Each meter coil turns on two hardened pivots, 0.6 mm in diameter and 3 mm long, and each pivot needs a holder on the coil's end; that makes 60,000 holders a year. The holder is cemented to a flat winding 3 mm wide. Heights count from that surface. A pointer with a 1.7 mm hole rests at 0.9 mm on the front holder, a hairspring's inner end of 1.6 mm bore is soldered on between 2.0 and 2.5 mm, and a fixed bearing screw begins at 2.8 mm. One end of the winding's wire is soldered to each holder, close to the winding, so the holder also carries the coil's current between hairspring and winding. The pivot must stand 3.5 mm high at its tip and run true to the axis. The coil weighs under a gram, so every milligram counts.

The holder is a stepped pin with a blind hole, turned and parted off in one chucking, so that hole and seats share one axis. Free-cutting brass suits the lathe, takes solder and is non-magnetic.

The foot is 3 mm across and 0.3 mm thick, the full width of the winding, for the largest cemented area. Its rim stands out 0.4 mm round the hub and takes the soldered end of the wire. A 2.2 mm hub ends at 0.9 mm and forms the pointer's seat. Above it a 1.6 mm collet passes through the pointer's hole and carries the hairspring at its top. It ends at 2.5 mm, 0.3 mm short of the bearing screw.

The hole is 0.65 mm wide, which leaves a film of cement round the 0.6 mm pivot, and 2 mm deep. The pivot bottoms at 0.5 mm height, so its tip comes to 3.5 mm without measuring. The hole alone doesn't make it run true: in the 0.05 mm of play it can lean until its tip is 0.05 mm off the axis, so a jig holds both pivots on the coil's centre line while the cement sets. One shape serves both ends of the coil; the rear one simply has no pointer.

CAD program (CadQuery, mm):

```python
"""Pivot base."""

import cadquery as cq

GLUE = 0.05  # room for cement, on the diameter
FOOT_D, FOOT_T, HUB_D, HUB_H, COLLET_D, COLLET_H = 3, 0.3, 2.2, 0.9, 1.6, 2.5
PIVOT_D = 0.6
PIVOT_FOOT = 0.5

result = (
    cq.Workplane("XY")
    .circle(FOOT_D / 2)
    .extrude(FOOT_T)
    .faces(">Z")
    .workplane()
    .circle(HUB_D / 2)
    .extrude(HUB_H - FOOT_T)
    .faces(">Z")
    .workplane()
    .circle(COLLET_D / 2)
    .extrude(COLLET_H - HUB_H)
    .faces(">Z")
    .workplane()
    .hole(PIVOT_D + GLUE, COLLET_H - PIVOT_FOOT)
)
```
